Where a boat's two sides meet the stem, hull and deck must be joined from inside by a piece that continues the lap of the side strips, which end at X 1,700 and cover the seam from Z 176 to Z 202. The seam runs at Z 190 with outer half breadths of 157 at X 1,701, 133 at X 1,751, 100 at X 1,810 and 78 at X 1,850; the deck's top falls from Z 210 to Z 201 over that length, with a bevelled edge and an upright front wall at X 1,850, and the flat stem drops aft from X 1,850, Z 190 at 34° to the level. Both skins are 3.6 mm ASA and stray inside by a little over 1 mm, waves load the seam with about 1 N/mm, and the yearly need is 12.

Every outer face of this piece follows a curved or bevelled skin, and only 12 are made a year. Printing it in PA12 powder gives those faces without a tool.

It is a U in plan. Two arms begin at X 1,701, just beyond the side strips, and lap the seam from Z 176 up to the deck. At their aft ends they are about 12 mm wide at the knuckle and thin out under the deck's bevel. A large opening between them saves material.

At the front the arms join in a solid block that ties the stem to the deck. The raked stem makes it about 8 mm long at its foot and some 33 mm at the top. The faces toward the sides and the top of the deck stand 2 mm off them, for an elastic bond line. The bond line is 2.2 to 2.8 mm at the stem, thickest at the foot, and some 3 mm at the deck's front wall.

CAD program (build123d, mm):

```python
"""Breasthook. Carries the lap round the bow, and ties the stem to the deck"""

import functools
import math
from build123d import *

LENGTH = 1850
KNUCKLE = 190  # hull and deck are bonded at this level
SKIN = 3.6
DRAFT = 3  # degrees, of topsides and transom
CHINE_BLEND = 10
BREADTH = [(0, 316, 0), (620, 321, 230), (1250, 293, 130), (1610, 213, 190), (LENGTH, 78, 0)]
CHINE_Z = [(0, 92, 0), (800, 94, 300), (1440, 111, 240), (LENGTH, 174, 0)]
CHINE_TUCK = [(0, 0, 0), (1220, 0, 100), (1650, 20, 100), (LENGTH, 60, 0)]  # the topsides flare toward the bow
VEE_Z = [(0, -29, 0), (900, -31, 300), (1500, -26, 200), (LENGTH, 90, 0)]  # where the bottom panels would meet
RAILS, RAIL_STEP, RAIL_W = (0.53, 0.76), 7, 7  # spray rails, as shares of the chine's breadth
PAD = [(0, 0, 0), (1230, 0, 230), (1645, 52, 170), (LENGTH, KNUCKLE, 0)]  # raked stem
RAMP_FOOT, FOREDECK_END = (945, 237), (1760, 208)
DECK_Z = [(0, 246, 0), (70, 263, 45), (270, 263, 90), (480, 241, 90), (720, 241, 70), (888, 256, 28), (*RAMP_FOOT, 22), (*FOREDECK_END, 55), (LENGTH, 201, 0)]
CROWN_Y = [(0, 256, 0), (270, 256, 90), (480, 232, 90), (860, 220, 50), (970, 264, 50), (1330, 246, 130), (1630, 186, 140), (LENGTH, 52, 0)]
SHEER_IN = [(0, 26, 0), (270, 26, 90), (520, 30, 120), (1250, 22, 130), (1560, 11, 120), (LENGTH, 10, 0)]  # top of the sheer bevel, inside the knuckle
SHEER_DROP = [(0, 6, 0), (270, 6, 90), (500, 17, 100), (720, 17, 70), (888, 30, 28), (945, 10, 22), (1300, 5, 150), (1560, 2, 100), (LENGTH, 2, 0)]  # and below the crown
SKIRT = 6  # upright band of the deck above the knuckle
GLUE = 2  # the bond line of all that is fitted to the inner face of a forming, which strays by more than 1
FLOOR = SKIN + GLUE  # from the skin's outer face to this piece
LAP = dict(t=2, lip=1.77, low=176, high=202, aft=16, fore=1700)  # the strips that back the seam
BREASTHOOK = dict(aft=LAP["fore"] + 1, wall=4)


def tan(degrees):
    return math.tan(math.radians(degrees))


def both_sides(points):
    return [*points, *((x, -y, *rest) for x, y, *rest in reversed(points) if y)]


def both_hands(points):
    return [*points, *((-x, y, *rest) for x, y, *rest in reversed(points) if x)]


def up(z):
    """The frame of a face at height z that looks up."""
    return Pos(0, 0, z)


def shape(points, radius=0, inset=0):
    """A polygon of (x, y) or (x, y, corner radius), drawn in by inset."""
    if sum(a[0] * b[1] - b[0] * a[1] for a, b in zip(points, [*points[1:], points[0]])) < 0:
        points = points[::-1]
    with BuildSketch() as sketch:
        Polygon(*(p[:2] for p in points), align=None)
        for x, y, *r in points:
            if r := (r[0] if r else radius):
                fillet(sketch.vertices().sort_by_distance((x, y, 0))[0], r)
        if inset:
            offset(amount=-inset)
    return sketch.sketch


def fair(line, x):
    """A line's value at x: straight between its corners, a parabola round each."""
    slopes = [(b[1] - a[1]) / (b[0] - a[0]) for a, b in zip(line, line[1:])]
    value = line[0][1] + slopes[0] * (x - line[0][0])
    for (corner, _, r), before, after in zip(line[1:], slopes, slopes[1:]):
        d = x - corner
        value += (after - before) * (0 if d <= -r else d if d >= r else (d + r) ** 2 / (4 * r))
    return value


def topside(x, z):
    """Half breadth of the hull's side at height z."""
    drop = KNUCKLE - z
    return fair(BREADTH, x) - drop * tan(DRAFT) - fair(CHINE_TUCK, x) * drop / 90


def hull_offsets(x):
    """Half section from the keel round to above the knuckle: y, z and the length of each corner's blend."""
    vee, chine_z = fair(VEE_Z, x), fair(CHINE_Z, x)
    chine_y = topside(x, chine_z)
    rise = (chine_z - vee) / chine_y
    points = [(0, vee + 12 * rise, 0), (12, vee + 12 * rise, 3)]
    for share in RAILS:
        y = share * chine_y
        points += [(y, vee + rise * y - RAIL_STEP * 0.7, 6), (y + RAIL_W, vee + rise * (y + RAIL_W) + RAIL_STEP * 0.3, 6)]
    return [*points, (chine_y, chine_z, CHINE_BLEND), (topside(x, KNUCKLE + 30), KNUCKLE + 30, 0)]


def deck_offsets(x):
    """Half section from below the knuckle round to the centreline."""
    y, z = fair(BREADTH, x), fair(DECK_Z, x)
    return [(y + 30 * tan(DRAFT), KNUCKLE - 30, 0), (y - SKIRT * tan(DRAFT), KNUCKLE + SKIRT, 5), (y - fair(SHEER_IN, x), z - fair(SHEER_DROP, x), 16), (fair(CROWN_Y, x), z, 7), (0, z, 0)]


def inward(offsets, x, wall):
    """The half section moved in by a wall that is measured square to the surface."""
    here, ahead = offsets(x), offsets(x + 1)
    ways = [(Vector(*b[:2]) - Vector(*a[:2])).normalized() for a, b in zip(here, here[1:])]
    out = []
    for k, (y, z, blend) in enumerate(here):
        a, b = ways[max(k - 1, 0)], ways[min(k, len(ways) - 1)]
        normals = [Vector(-w.Y, w.X) for w in (a, b)]
        drift = Vector(ahead[k][0] - y, ahead[k][1] - z)
        depth = wall * sum(math.hypot(1, n.dot(drift)) for n in normals) / 2
        p = Vector(y, z) + (normals[0] + normals[1]) * (depth / (1 + a.dot(b)))
        out.append((p.X, p.Y, blend, depth * a.cross(b).Z / (1 + a.dot(b))))
    lengths = [math.dist(a[:2], b[:2]) for a, b in zip(here, here[1:])]
    return [(y, z, blend and max(min(blend, 0.45 * lengths[k - 1], 0.45 * lengths[k]) - turn, 1)) for k, (y, z, blend, turn) in enumerate(out)]


def above_pad(x, wall):
    """The height of a face that lies that far inside keel pad and stem."""
    return fair(PAD, x) + wall * math.hypot(1, fair(PAD, x + 1) - fair(PAD, x))


def lap_line(x, wall):
    """The port side's section across the seam, that far inside the skin's outer face."""
    station_x = lambda z: x - abs(z - KNUCKLE) * tan(DRAFT)
    between = lambda a, b, z: (a[0] + (b[0] - a[0]) * (z - a[1]) / (b[1] - a[1]), z)
    hull = lambda z: between(*inward(hull_offsets, station_x(z), wall)[-2:], z)
    deck = lambda z, k: between(*inward(deck_offsets, station_x(z), wall)[k:k + 2], z)
    skirt, bevel = KNUCKLE + 0.5, KNUCKLE + SKIRT + 2
    return [hull(LAP["low"]), min(hull(skirt), deck(skirt, 0)), deck(bevel, 1), deck(LAP["high"], 1)]


def lap_loft(outline, start, end):
    count = round((end - start) / 35)
    return Solid.make_loft([Wire.make_polygon([(x, y, z) for y, z in outline(x)]) for x in (start + (end - start) * k / count for k in range(count + 1))])


@functools.cache
def bow_room(wall):
    """The room that far inside hull and deck, from the end of the seam strips to the stem."""
    def outline(x):
        low, knuckle, *_ = lap_line(x, wall)
        return both_hands([low, knuckle, *(corner[:2] for corner in inward(deck_offsets, x, wall)[2:-1])])
    stem = [(x, above_pad(x, wall)) for x in (LENGTH - 100, LENGTH)]
    room = lap_loft(outline, BREASTHOOK["aft"], LENGTH - wall - 1)
    return room - Solid.extrude((Plane.XZ.offset(LENGTH / 2) * shape([*stem, (LENGTH, stem[0][1])])).face(), (0, LENGTH, 0))


def breasthook_opening():
    """Leaves an arm along each side, and a block between stem and deck."""
    half = [(x, lap_line(x, FLOOR + BREASTHOOK["wall"])[-1][0]) for x in (BREASTHOOK["aft"] - 1, BREASTHOOK["aft"] + 50)]
    return up(LAP["low"] - 1) * shape(both_sides([(*half[0], 0), (*half[1], 100), (LENGTH - 40, 75, 20)]))


with BuildPart() as part:
    add(bow_room(FLOOR))
    extrude(breasthook_opening(), KNUCKLE, mode=Mode.SUBTRACT)

result = part.part
```
